- Seals a steel connector panel against the mouth of a cast box at the rear of a robot's base.
- Datum: the middle of the box's mouth.
- The box measures 270 × 160 mm outside, with 10 mm corners. Its mouth is 222 × 112 mm.
- The face is left as cast and painted; it is not machined.
- The panel is flat, 4.76 mm thick and as large as the box.
- Six M5 screws clamp it, at x = −122, 0 and 122, y = ±67 mm. They are 16 mm long, in threads 14 mm deep.
- Protection IP40. Floor dust, traces of grease, no water jets.
- The panel comes off for service and goes back on the same gasket.
- 200 robots a year, one each.

A rough painted face against a flat plate leaves gaps, and milling the face would cost machine time on a large casting. A soft sheet 2 mm thick takes up the unevenness instead. With it under the panel, a 16 mm screw still has 9 mm of thread.

The shape is the land itself: a frame 270 × 160 mm outside and 222 × 112 inside, 24 mm wide. That width leaves rubber on both sides of the screws, so dust cannot creep in through the 5.5 mm holes, and the frame stays stiff enough to hang on its screws during fitting.

NBR stands the grease that finds its way down from the gears, and it springs back when the panel is taken off. A laser cuts the frame and six holes from sheet. A moulded seal with a lip would be for water, which the brief does not ask for.

The model, in FreeCAD:

```python
"""Panel gasket."""

import FreeCAD as App
import Part
from FreeCAD import Vector

CLEAR = {3: 3.4, 4: 4.5, 5: 5.5, 6: 6.6, 8: 9, 10: 11, 12: 13.5, 16: 17.5}
BOX_WIDE = 270
BOX_HIGH = 160
GASKET_THICK = 2
PANEL_SCREWS = [(x, y) for x in (-122, 0, 122) for y in (-67, 67)]


def oblong(x0, y0, x1, y1, r):
    up = Vector(0, 0, 1)
    return Part.Face(Part.Wire([
        Part.makeLine(Vector(x0 + r, y0, 0), Vector(x1 - r, y0, 0)),
        Part.makeCircle(r, Vector(x1 - r, y0 + r, 0), up, 270, 360),
        Part.makeLine(Vector(x1, y0 + r, 0), Vector(x1, y1 - r, 0)),
        Part.makeCircle(r, Vector(x1 - r, y1 - r, 0), up, 0, 90),
        Part.makeLine(Vector(x1 - r, y1, 0), Vector(x0 + r, y1, 0)),
        Part.makeCircle(r, Vector(x0 + r, y1 - r, 0), up, 90, 180),
        Part.makeLine(Vector(x0, y1 - r, 0), Vector(x0, y0 + r, 0)),
        Part.makeCircle(r, Vector(x0 + r, y0 + r, 0), up, 180, 270),
    ]))


PANEL_OUTLINE = oblong(-BOX_WIDE / 2, -BOX_HIGH / 2, BOX_WIDE / 2, BOX_HIGH / 2, 10)
PANEL_HOLES = [(x, y, CLEAR[5]) for x, y in PANEL_SCREWS]


def gasket_outline():
    return PANEL_OUTLINE.cut(oblong(24 - BOX_WIDE / 2, 24 - BOX_HIGH / 2, BOX_WIDE / 2 - 24, BOX_HIGH / 2 - 24, 10)).Faces[0]


outline = gasket_outline()
thickness = GASKET_THICK
holes = PANEL_HOLES

piece = outline.extrude(Vector(0, 0, thickness))
result = piece.cut([Part.makeCylinder(d / 2, thickness, Vector(x, y, 0)) for x, y, d in holes])
Part.show(result)
```
